In a solenoid, this fixed part attracts the plunger and stops it. Zero is the underside of a 2.5 mm steel washer with a 12.5 mm hole, which carries the part. Below, it hangs in a brass sleeve of 15.4 mm bore. The plunger, 15.1 mm across, stops with its flat shoulder 12.5 mm below zero; above the shoulder its 45 degree nose narrows from 13 to 7 mm over 3 mm. A 5 mm rod runs through the middle, carrying a 9 mm spring seat whose lowest point is 4.3 mm below zero and which moves up from there. The closed plunger must hold against 23 N on a weak supply. Nothing may stand higher than 6 mm above zero. The yearly number is 200,000.

Soft C10C steel conducts flux and can be staked. The part is cold formed from a slug and zinc plated.

Its 15.1 mm body hangs 12.5 mm down. A 12.4 mm spigot fits the washer, and its end is spread to a 13.8 mm rim, 0.8 mm thick, that locks it.

The conical recess matches the nose but is 3.15 mm deep, so the cones stay 0.15 mm apart along the axis. The plunger therefore seats on the flat rim, from 13.3 to 15.1 mm, about 40 mm². Holding 23 N there needs √(2μ₀ × 23 / 40 mm²) = 1.2 T, which soft steel can carry.

From above, a 9.6 mm pocket gives the spring seat 0.3 mm all round and ends 1.7 mm below it. The 5.8 mm bore clears the rod by 0.4 mm, and 3.35 mm of steel remains between pocket and cone.

CAD program (OpenSCAD, mm):

```openscad
// Pole. As staked: the rim is spread over the flux washer. Z = 0 is the flat rim that stops the plunger, 12.5 mm below the brief's zero.

$fn = 96;

sheet = 2;
rivet_head_h = 1;
wall = 2;
stroke = 3.5;
magnet_seat_h = 5.5;
cup_h = 26.5;
flux_washer_t = 2.5;
plunger_d = 15.1;
plunger_h = 17;
pole_d = plunger_d;
pole_bore = 5.8;
pole_spigot_d = 12.4;
pole_rim_d = 13.8;
pole_rim_h = 0.8;
pole_pocket_d = 9.6;
pole_pocket_floor = 6.5;
// the working faces are cones, for more pull at the open gap
nose_d = 13;
nose_tip_d = 7;
nose_h = 3;
nose_play = 0.15;  // the cones stay apart: the plunger seats on the pole's flat rim, which holds it while the battery sags
base_z = rivet_head_h;
gasket_z = base_z + sheet;
plunger_z = gasket_z + wall;
cup_z = gasket_z + magnet_seat_h;
flux_washer_z = cup_z + cup_h;
pole_z = plunger_z + plunger_h - nose_h + stroke;
pole_h = flux_washer_z - pole_z;
pole_cone_d = nose_d + nose_play * (nose_d - nose_tip_d) / nose_h;
pole_cone_h = nose_h + nose_play;

rim_z = pole_h + flux_washer_t;

module pole() {
    rotate_extrude()
        polygon([
            [pole_bore / 2, pole_cone_h],
            [nose_tip_d / 2, pole_cone_h],
            [pole_cone_d / 2, 0],
            [pole_d / 2, 0],
            [pole_d / 2, pole_h],
            [pole_spigot_d / 2, pole_h],
            [pole_spigot_d / 2, rim_z],
            [pole_rim_d / 2, rim_z],
            [pole_rim_d / 2, rim_z + pole_rim_h],
            [pole_pocket_d / 2, rim_z + pole_rim_h],
            [pole_pocket_d / 2, pole_pocket_floor],
            [pole_bore / 2, pole_pocket_floor],
        ]);
}

pole();
```
